- Seals the joint between a drone's bulkhead and its removable nose cover against rain and dust, IP45, from −20 to 50 °C.
- The bulkhead's face is 120 × 80 mm with 4 mm corners. Its rim is 2 mm wide, and the seal stays on it when the nose comes off.
- The cover's rim is 1.8 mm wide, lies 0.2 to 0.3 mm inside that outline, and stops 1 mm from the bulkhead.
- At the middle of the lower and upper edges the cover is notched. There, the ends of two coamings, 4 mm high from the edge, face the bulkhead, also at 1 mm.
- Four posts of about Ø4.4 pass inside the rim, centred 9 mm from the side edges and 10 mm from the lower and upper ones.
- 20,000 a year.

A fixed 1 mm gap and light plastic parts call for a soft seal. Closed-cell foam 1.5 mm thick is squeezed by a third, which takes up small errors without bending the cover. It is self-adhesive on the bulkhead's side, so it stays there during service.

The band is 4.5 mm wide. The cover's rim alone would need only about 2 mm; the rest reaches over the coamings' ends, which are 4 mm high. But the bulkhead's rim backs only the outer 2 mm of the band. Except at a few screw lugs, the inner 2.5 mm hangs over a recess 4.4 mm deep, so there the coamings' ends only lean on a soft lip and don't squeeze it. The seal rests on the outer 2 mm. That closes the joint, because the cover's wall, which ends 0.2 + 1.8 = 2 mm from the edge, is sealed to the coamings' sides by a foam strip within the same 2 mm. The window of 111 × 71 mm still leaves 2.3 mm beside the posts.

One closed frame has no joint that could leak, and it can be cut flat from sheet on a steel-rule die. The outer corners follow the bulkhead's 4 mm radius, so the edge serves to line it up by eye.

The part in build123d (millimetres):

```python
"""Nose gasket."""

import math
from build123d import *

def tan(degrees):
    return math.tan(math.radians(degrees))


SEAL_T = 1.5
BAY_H = 80
FRAME_HALF = 60
UP = (Align.CENTER, Align.CENTER, Align.MIN)
CUT = Mode.SUBTRACT


def oblong(length, width, radius=0, at=(0, 0)):
    """The corners of a rounded rectangle."""
    return [(at[0] + u * length / 2, at[1] + v * width / 2, radius) for u, v in ((1, -1), (1, 1), (-1, 1), (-1, -1))]


def sketch(corners, on=Plane.XY, inset=0):
    """A face within corners (x, y) or (x, y, radius). inset moves every edge inward."""
    points = [Vector(c[0], c[1]) for c in corners]
    hand = math.copysign(1, sum(a.cross(b).Z for a, b in zip(points, points[1:] + points[:1])))
    turns = []
    for k, corner in enumerate(corners):
        come, go = (points[k] - points[k - 1]).normalized(), (points[(k + 1) % len(points)] - points[k]).normalized()
        bend = math.atan2(come.cross(go).Z, come.dot(go))
        left = Vector(0, 0, 1).cross(come + go).normalized()
        tip = points[k] + left * (hand * inset / math.cos(bend / 2))
        if len(corner) > 2 and corner[2]:
            radius = max(corner[2] - inset * hand * math.copysign(1, bend), min(corner[2], 0.5))
            run = radius * abs(math.tan(bend / 2))
            turns.append([tip - come * run, tip + left * math.copysign(radius / math.cos(bend / 2) - radius, bend), tip + go * run])
        else:
            turns.append([tip])
    edges = []
    for turn, following in zip(turns, turns[1:] + turns[:1]):
        if len(turn) == 3:
            edges.append(Edge.make_three_point_arc(*turn))
        if (following[0] - turn[-1]).length > 1e-5:
            edges.append(Edge.make_line(turn[-1], following[0]))
    return on * Face(Wire(edges))


def prism(corners, start, end, on=Plane.XY, mode=Mode.ADD):
    """Extrudes an outline between two heights over a plane."""
    return extrude(sketch(corners, on.offset(start)), end - start, dir=on.z_dir, mode=mode)


def pegs(places, d, start, end, draft=0, on=Plane.XY, mode=Mode.ADD):
    """Round bosses, d across at start, narrowing toward end."""
    tip = d / 2 - abs(end - start) * tan(draft)
    with Locations(*[Plane(on.from_local_coords((x, y, start)), x_dir=on.x_dir, z_dir=on.z_dir * (end - start)) for x, y in places]):
        if draft:
            Cone(d / 2, tip, abs(end - start), rotation=(0, 0, 37), align=UP, mode=mode)
        else:
            Cylinder(d / 2, abs(end - start), rotation=(0, 0, 37), align=UP, mode=mode)


def holes(places, d, start, end, draft=0, on=Plane.XY):
    pegs(places, d, start, end, draft, on, CUT)


def blank(outline, thickness, window=None, screws=(), d=0):
    """A flat piece that a die cuts from sheet."""
    with BuildPart() as piece:
        prism(outline, 0, thickness)
        if window:
            prism(window, 0, thickness, mode=CUT)
        if screws:
            holes(screws, d, 0, thickness)
    return piece.part


NOSE_GASKET = (oblong(2 * FRAME_HALF, BAY_H, 4), SEAL_T, oblong(2 * FRAME_HALF - 9, BAY_H - 9, 4))

result = blank(*NOSE_GASKET)
```
